A small servo motor drives a toothed belt inside a robot's forearm. The bracket holds the motor square to a machined wall and lets a fitter set the belt's tension.

Datum: the motor's axis at mid-travel and its flange face (z 0); the shaft points to +z.

- Wall: plane x −42, with M5 threads at y ±27, z 24.
- Motor: 60 square, lying below z 0; spigot 50 across and 3 high; four M5 screws on a 70 circle at 45°.
- The screws end in a loose nut plate, 60 square and 4 thick, on the far side.
- Belt: its middle is at z 24. Pull with pretension about 150 N, by estimate. It pulls toward +x on one bracket; on the other two it pulls at about 48° to x, on one toward +y and on one toward −y.
- Tension travel: at least 4 mm along x, with no tilt of the motor.
- Three per robot, 1,200 a year. Dry, closed room.

Standard angle comes near the right angle between wall and motor, but does not hold it: as extruded it may be out by 1°, and a toothed belt wants its pulleys true to about 0.25°. Its inner corner is also rounded by several millimetres, and the nut plate would ride up on that. So the bracket is sawn from 6061 angle about 12 mm thick, 66 wide, and both legs are milled to size inside and out: the faces to wall and motor in one clamping, and the inner corner to a radius of 1 mm at most. Then it needs only slots and two holes. At 1,200 a year that still beats milling it from solid, as far less metal is cut away.

Both legs are 8 mm thick. The motor's leg reaches from the wall to x 33, just past the motor. The wall's leg is 34 high and takes two 5.5 mm holes at z 24, level with the belt, so along the shaft the pull has no lever on them. Where the belt runs aslant, about 110 N along y has a lever of 42 mm, which adds some 90 N to one screw: little for M5.

All five openings in the motor's leg are slots that allow 5 mm along x. The large one is 50.2 wide and guides the motor's 50 mm spigot, so the motor slides straight while the belt is drawn tight. The screw slots are 5.5 wide. At the end of travel the nut plate stays 1.5 mm clear of the wall's leg.

The part in CadQuery (millimetres):

```python
"""Motor bracket."""

import cadquery as cq

CLEAR = {5: 5.5}
MOTOR_SPIGOT, MOTOR_PCD, MOTOR_SCREW = 50, 70, 5

SHELF_PAD_Y = 108
WRIST_MOTOR_Y, BELT_FROM_MOTOR, BRACKET_THICK, BRACKET_FOOT, BRACKET_WIDE, BRACKET_SCREWS = 66, 24, 8, 34, 66, (-27, 27)
BRACKET_BACK, BRACKET_TOP, BRACKET_SLIDE = WRIST_MOTOR_Y - SHELF_PAD_Y, 33, 5

heel = BRACKET_BACK + BRACKET_THICK
bracket = (
    cq.Workplane("XZ")
    .polyline([
        (BRACKET_BACK, 0),
        (BRACKET_TOP, 0),
        (BRACKET_TOP, BRACKET_THICK),
        (heel, BRACKET_THICK),
        (heel, BRACKET_FOOT),
        (BRACKET_BACK, BRACKET_FOOT),
    ])
    .close()
    .extrude(BRACKET_WIDE / 2, both=True)
)

# a spring scale pulls the motor along these to tighten its belt
spigot, screw = MOTOR_SPIGOT + 0.2, CLEAR[MOTOR_SCREW]
slots = (
    cq.Workplane("XY")
    .slot2D(BRACKET_SLIDE + spigot, spigot)
    .extrude(BRACKET_THICK)
)
screw_slots = (
    cq.Workplane("XY")
    .polarArray(MOTOR_PCD / 2, 45, 360, 4, rotate=False)
    .slot2D(BRACKET_SLIDE + screw, screw)
    .extrude(BRACKET_THICK)
)

foot_holes = (
    cq.Workplane("YZ", origin=(BRACKET_BACK, 0, 0))
    .pushPoints([(y, BELT_FROM_MOTOR) for y in BRACKET_SCREWS])
    .circle(CLEAR[5] / 2)
    .extrude(BRACKET_THICK)
)

result = bracket.cut(slots).cut(screw_slots).cut(foot_holes)
```
